On top of a ceiling fan unit a low square frame surrounds the air inlet. It carries an ionizing grid and a prefilter. This part is one of the two walls that hold the grid.

Datum: middle of the wall's lower edge, on its outer face; y along the wall, z up.
- It fits between two end walls whose inner faces are 433.2 apart; they are 60 high and are welded to it.
- Three ion bars end on its inner face at y 0 and ±135, z 30. Six earth rods end there at z 24, each 20 to one side of a bar. All have M4 threads in their ends.
- The frame is 435 wide outside. A prefilter, 430 square and 21 thick, rests on top and must be carried along this edge.
- Parts of the grid reach up to z 55.
- A guide lip, 155 long, is welded to the outer face over the top 20.
- Wiped with alcohol. 3,000 a year.

The loads are small: a light grid and a prefilter. Stainless 304 sheet of 0.91 mm carries them, welds to the end walls and needs no paint.

The wall is 433.2 mm long, to fit between the ends, and 60 mm high, which keeps the prefilter above the grid's highest parts at 55 mm.

Its top folds inward by 17 mm. This rim is the prefilter's seat. With the prefilter centred, it rests on 14.5 mm of rim, and on 12 mm when it has slid 2.5 mm to the other side. The fold also stiffens the long free edge.

Nine holes of 4.5 mm take M4 screws into the ends of the bars and rods. The pattern is symmetrical about the middle, so the same piece serves on both sides of the frame.

It is laser-cut, brushed and bent once. Passivating after welding restores the surface.

The part in FreeCAD (millimetres):

```python
"""Frame side."""

import FreeCAD as App
import Part
from FreeCAD import Vector
import math

THIN = 0.91
HEAVY = 2.28
M4_CLEAR = 4.5
FRAME = 435
FRAME_H = 60
FRAME_RIM = 17
BAR_PITCH = 135
BAR_Z = 30
ROD_OFF = 20
ROD_Z = 24
SPAN = FRAME - 2 * THIN
BAR_Y = (-BAR_PITCH, 0, BAR_PITCH)
ROD_Y = [y + side * ROD_OFF for y in BAR_Y for side in (-1, 1)]
RIGHT = Vector(1, 0, 0)

GRID_SCREWS = [Vector(0, y, BAR_Z) for y in BAR_Y] + [Vector(0, y, ROD_Z) for y in ROD_Y]


def pierce(shape, places, d):
    length = 3 * HEAVY
    holes = [Part.makeCylinder(d / 2, length, p - RIGHT * (length / 2), RIGHT) for p in places]
    return shape.cut(Part.makeCompound(holes))


def point(x, z):
    return Vector(x, -SPAN / 2, z)


# Bend: inside radius THIN, outside radius 2 * THIN, about one centre
bend_x = -2 * THIN
bend_z = FRAME_H - 2 * THIN
c = math.cos(math.radians(45))

outside = Part.Arc(
    point(0, bend_z),
    point(bend_x + 2 * THIN * c, bend_z + 2 * THIN * c),
    point(bend_x, FRAME_H),
)
inside = Part.Arc(
    point(bend_x, FRAME_H - THIN),
    point(bend_x + THIN * c, bend_z + THIN * c),
    point(-THIN, bend_z),
)
section = Part.Wire([
    Part.LineSegment(point(0, 0), point(0, bend_z)).toShape(),
    outside.toShape(),
    Part.LineSegment(point(bend_x, FRAME_H), point(-FRAME_RIM, FRAME_H)).toShape(),
    Part.LineSegment(point(-FRAME_RIM, FRAME_H), point(-FRAME_RIM, FRAME_H - THIN)).toShape(),
    Part.LineSegment(point(-FRAME_RIM, FRAME_H - THIN), point(bend_x, FRAME_H - THIN)).toShape(),
    inside.toShape(),
    Part.LineSegment(point(-THIN, bend_z), point(-THIN, 0)).toShape(),
    Part.LineSegment(point(-THIN, 0), point(0, 0)).toShape(),
])

side = Part.Face(section).extrude(Vector(0, SPAN, 0))
side = pierce(side, GRID_SCREWS, M4_CLEAR)

result = side
Part.show(result)
```
